The drive housing joins a cryopump's helium cylinder, rotary valve and motor. From the point where the upright rod axis crosses the level crank axis, the 60 mm cylinder seats 87 mm up; the motor plate, with a 92 mm spigot and four M6 tie bolts on a 114 mm circle, 50 mm to the right; and the valve's cover 40 mm to the left, over a 20 mm stator. Between them a yoke, 54 mm wide and 45 mm high, strokes 12.5 mm up and down on 10 mm rods. Supply helium enters from the right, 70 mm up, and must reach the valve; a relief valve at the back must always be open to the cylinder. An expanding plug, 5 mm in diameter and 6 mm long, shuts the one drilled way that comes out at the top face outside the cylinder's O-ring. All walls need a factor of 2 on yield at 22 bar. The pump may weigh 35 kg, and 300 a year don't justify costly tooling.

Helium finds pores, so a casting is a risk as well as a tooling cost. The housing is milled from a 6061-T6 block, at about a third of steel's weight.

The crankcase is a pocket 58 x 72 mm, which clears the moving yoke by 2 mm at the sides and 1 mm at top and bottom. Its 14 mm corners let a stout cutter reach the full 56.5 mm depth.

The helium ways are drilled in the solid, so there are no inner pipes to leak. The supply gallery runs 70 mm up, where on the centre line it would cut into the rod's bore. The feed from the valve therefore leans 12 degrees and meets the gallery 14.9 mm to one side. It is drilled from the top face, where it opens outside the cylinder's O-ring, so the expanding plug must be set in that end before the cylinder goes on. A separate 3 mm hole joins the relief valve to the cylinder's warm end, so the rotary valve can't shut it off.

Where the motor's O-ring groove comes nearest the outside, 3.3 mm of wall is left. Its hoop stress is 2.2 MPa x 48.7 / 3.3 = 32 MPa, against a yield of about 276.

CAD program (CadQuery, mm):

```python
"""Housing."""

from math import cos, radians, sin, tan
import cadquery as cq

PITCH = {3: 0.5, 4: 0.7, 5: 0.8, 6: 1, 8: 1.25, 10: 1.5, 12: 1.75}  # ISO 261 coarse
SLIP = 0.1  # play of spigots and of brazed and welded sockets
CORD = 2  # O-rings round spigots
NECK_FLANGE_Z = 275
CYL_FLANGE_T = 10
CYL_Z = NECK_FLANGE_Z - CYL_FLANGE_T
BORE_1 = 60
SPIGOT_H = 6
SEAL_W = 4
AXIS_Z, BLOCK_W, BLOCK_RIGHT, BLOCK_STEP, BLOCK_LEFT, LEFT_W = 178, 104, 50, 3, -28, 94
HEAD_TOP, HEAD_CORNER, LEDGE_Z, STEP_R, LEDGE_R = CYL_Z - AXIS_Z, 27, 36, 4.5, 6.5
CASE_W, CASE_H, CASE_R, CASE_FLOOR, CASE_MOUTH = 58, 72, 14, -6.5, 9
HEAD_SCREWS, HEAD_SEAT = [(x, y) for x in (-18, 29) for y in (-38, 38)], 7
PLUG_AT, PLUG_SEAT, PLUG_SINK, PLUG_THREAD_L, PLUG_HOLE_L = (16, 27), 20, 1.5, 17, 36
BUSH_D = 12
ROD_SEAL_D = 16
KEEPER_D = 34
KEEPER_T = 5
KEEPER_PCD = 25
KEEPER_SCREWS = 3
SAFETY_Y, SAFETY_Z, SAFETY_BORE = 24, 74, 3  # way to the helium relief valve
TAIL_SPIGOT = 22
TAIL_PCD = 35
TAIL_SEAT = 4
BREATHER_D = 2.5
BREATHER_Y = 8.5
COVER_X = -40
COVER_D = 64
COVER_PCD = 50
COVER_SPIGOT = 34
COVER_L = 10
COVER_NOSE_L = 1
BEARING_X = -16.5
BEARING_OD = 42
BEARING_W = 7
CLIP_GROOVE = 1.2
CLIP_W = 1.6
VALVE_X = -18.5
ROTOR_ROOM = 37
VALVE_D = 20
VALVE_THROAT, VALVE_ROOM, VALVE_LEAD = -22.5, 21, 30
VALVE_MOUTH = VALVE_THROAT - (VALVE_ROOM - VALVE_D) / 2 / tan(radians(VALVE_LEAD))
VALVE_CORD = 1.5
COVER_SEAT_X = COVER_X + COVER_L - COVER_NOSE_L + 0.8 * VALVE_CORD
STATOR_PIN = 3
PIN_SLOT_X = -23.5
PIN_SLOT_R = 13
PORT = 4
RISER_X, FEED_X, FEED_D, FEED_LEAN, GALLERY_D = -25.5, -35, 5, 12, 6
CAN_ID = 92
TIE_PCD = 114
SUPPLY_Z = 70
SUPPLY_Y = SUPPLY_Z * tan(radians(FEED_LEAN))
G18 = 9.73
G18_CORE = 8.8
G18_L = 10
LINE_D = 12
SUPPLY_PCD = 25
SUPPLY_IN = 4


def boss(d, low, high, plane="XY", at=((0, 0),)):
    return cq.Workplane(plane).workplane(offset=low).pushPoints(at).circle(d / 2).extrude(high - low)


def tapped(points, d, depth):
    """Blind tapped holes, from the plane of the points into the block, against the plane's normal."""
    pitch = PITCH[d]
    thread = points.circle(d / 2).extrude(-depth)
    return thread.union(points.circle((d - pitch) / 2).extrude(-depth - 2 * pitch))


def gland(d, z, plane="XY"):
    """Counterbore in the face at z for an O-ring round a spigot: a quarter of squeeze."""
    return boss(d + 2.7 * CORD, z - 0.75 * CORD, z + 0.75 * CORD, plane)


half = BLOCK_W / 2

# crankcase and the flange above it
housing = (
    cq.Workplane("XZ")
    .moveTo(BLOCK_STEP, -half)
    .lineTo(BLOCK_RIGHT, -half)
    .lineTo(BLOCK_RIGHT, HEAD_TOP)
    .lineTo(-BLOCK_RIGHT, HEAD_TOP)
    .lineTo(-BLOCK_RIGHT, half)
    .lineTo(BLOCK_STEP - STEP_R, half)
    .tangentArcPoint((STEP_R, -STEP_R))
    .close()
    .extrude(half, both=True)
)

# valve block
housing = housing.union(
    cq.Workplane("YZ", origin=(BLOCK_LEFT, 0, 0)).rect(LEFT_W, BLOCK_W).extrude(BLOCK_STEP - BLOCK_LEFT)
)

# valve boss under its ledge
housing = housing.union(
    cq.Workplane("YZ", origin=(COVER_X, 0, 0))
    .moveTo(-COVER_D / 2, 0)
    .threePointArc((0, -COVER_D / 2), (COVER_D / 2, 0))
    .lineTo(COVER_D / 2, LEDGE_Z - LEDGE_R)
    .tangentArcPoint((LEDGE_R, LEDGE_R))
    .lineTo(LEFT_W / 2, LEDGE_Z)
    .lineTo(LEFT_W / 2, half)
    .lineTo(-LEFT_W / 2, half)
    .lineTo(-LEFT_W / 2, LEDGE_Z)
    .lineTo(-COVER_D / 2 - LEDGE_R, LEDGE_Z)
    .tangentArcPoint((LEDGE_R, -LEDGE_R))
    .close()
    .extrude(BLOCK_LEFT - COVER_X)
)

# the flange's corners
housing = housing.cut(
    cq.Workplane("XY", origin=(0, 0, half))
    .rarray(2 * BLOCK_RIGHT, BLOCK_W, 2, 2)
    .polygon(4, 2 * HEAD_CORNER)
    .extrude(HEAD_TOP - half)
)

# along the rod
spigot_top = HEAD_TOP + SPIGOT_H
keeper_z = spigot_top - KEEPER_T
keeper_screws = cq.Workplane("XY", origin=(0, 0, keeper_z)).polarArray(KEEPER_PCD / 2, 0, 360, KEEPER_SCREWS)
tail_screws = cq.Workplane("XY", origin=(0, 0, -half)).polarArray(TAIL_PCD / 2, 45, 360, 4)
housing = (
    housing.union(boss(BORE_1 - SLIP, HEAD_TOP, spigot_top))
    .cut(boss(BUSH_D, -half, spigot_top))
    .cut(boss(KEEPER_D, keeper_z, spigot_top))
    .cut(boss(ROD_SEAL_D, keeper_z - SEAL_W, keeper_z))
    .cut(tapped(keeper_screws, 3, 8))
    .cut(boss(TAIL_SPIGOT, -half, TAIL_SEAT - half))
    .cut(gland(TAIL_SPIGOT, -half))
    .cut(boss(BREATHER_D, -half, 0, at=[(0, BREATHER_Y)]))
    .cut(boss(6.6, -half, HEAD_TOP, at=HEAD_SCREWS))
    .cut(boss(11, -half, HEAD_SEAT - half, at=HEAD_SCREWS))
    .cut(tapped(tail_screws, 4, -9) if False else tapped(
        cq.Workplane(cq.Plane(origin=(0, 0, -half), xDir=(1, 0, 0), normal=(0, 0, -1)))
        .polarArray(TAIL_PCD / 2, 45, 360, 4), 4, 9))
)

# along the crank
housing = housing.cut(
    cq.Workplane("YZ", origin=(CASE_FLOOR, 0, 0))
    .rect(CASE_W, CASE_H)
    .extrude(BLOCK_RIGHT - CASE_FLOOR)
    .edges("|X")
    .fillet(CASE_R)
)
valve_lead_in = cq.Solid.makeCone(
    VALVE_D / 2, VALVE_ROOM / 2, VALVE_THROAT - VALVE_MOUTH,
    pnt=cq.Vector(VALVE_THROAT, 0, 0), dir=cq.Vector(-1, 0, 0),
)
housing = (
    housing.cut(boss(CAN_ID, BLOCK_RIGHT - CASE_MOUTH, BLOCK_RIGHT, "YZ"))
    .cut(gland(CAN_ID, BLOCK_RIGHT, "YZ"))
    .cut(boss(BEARING_OD, BEARING_X, CASE_FLOOR, "YZ"))
    .cut(boss(BEARING_OD + CLIP_GROOVE, BEARING_X + BEARING_W, BEARING_X + BEARING_W + CLIP_W, "YZ"))
    .cut(boss(ROTOR_ROOM, VALVE_X - 0.5, CASE_FLOOR, "YZ"))
    .cut(boss(VALVE_D, COVER_X, CASE_FLOOR, "YZ"))
    .cut(cq.Workplane(obj=valve_lead_in))
    .cut(boss(VALVE_ROOM, COVER_X, VALVE_MOUTH, "YZ"))  # the O-rings pass feed and riser without touching them
    .cut(boss(COVER_SPIGOT, COVER_X, COVER_SEAT_X, "YZ"))
    .cut(gland(COVER_SPIGOT, COVER_X, "YZ"))
)

# takes the stator's pin: it goes in one way only
housing = housing.cut(
    cq.Workplane("YZ", origin=(PIN_SLOT_X, 0, 0))
    .center(0, -PIN_SLOT_R / 2)
    .slot2D(PIN_SLOT_R + STATOR_PIN + SLIP, STATOR_PIN + SLIP, 90)
    .extrude(COVER_SEAT_X - PIN_SLOT_X)
)
tie_screws = cq.Workplane("YZ", origin=(BLOCK_RIGHT, 0, 0)).polarArray(TIE_PCD / 2, 45, 360, 4)
cover_screws = cq.Workplane("ZY", origin=(COVER_X, 0, 0)).polarArray(COVER_PCD / 2, 45, 360, 4)
housing = housing.cut(tapped(tie_screws, 6, 12)).cut(tapped(cover_screws, 5, 11))

# helium: gallery, feed to the valve, riser to the cylinder
supply = cq.Plane.named("YZ", (0, SUPPLY_Y, SUPPLY_Z))
supply_screws = cq.Workplane("YZ", origin=(BLOCK_RIGHT, SUPPLY_Y, SUPPLY_Z)).polarArray(SUPPLY_PCD / 2, 90, 360, 2)
feed = cq.Plane(
    origin=(FEED_X, 0, 0), xDir=(1, 0, 0), normal=(0, sin(radians(FEED_LEAN)), cos(radians(FEED_LEAN)))
)
housing = (
    housing.cut(boss(GALLERY_D, FEED_X - 3, BLOCK_RIGHT, supply))
    .cut(boss(LINE_D + SLIP, BLOCK_RIGHT - SUPPLY_IN - 1, BLOCK_RIGHT, supply))
    .cut(gland(LINE_D, BLOCK_RIGHT, supply))
    .cut(tapped(supply_screws, 4, 10))
    .cut(boss(FEED_D, 0, BLOCK_W, feed))
    .cut(boss(PORT, 0, BLOCK_W, at=[(RISER_X, 0)]))
)

# purge port
plug = cq.Plane.named("XZ", (PLUG_AT[0], -half, PLUG_AT[1]))
housing = (
    housing.cut(boss(PLUG_SEAT, -PLUG_SINK, 0, plug))
    .cut(boss(12, -PLUG_THREAD_L, 0, plug))
    .cut(boss(10.5, -PLUG_HOLE_L, 0, plug))
)

# the relief valve is open to the cylinder wherever the rotor stops
safety = cq.Plane.named("ZX", (0, half, SAFETY_Z))
housing = (
    housing.cut(boss(SAFETY_BORE, SAFETY_Z - 2, BLOCK_W, at=[(0, SAFETY_Y)]))
    .cut(boss(G18, -G18_L, 0, safety))
    .cut(boss(G18_CORE, -G18_L - 2, 0, safety))
    .cut(boss(SAFETY_BORE, SAFETY_Y - 2 - half, 0, safety))
)

result = housing
```
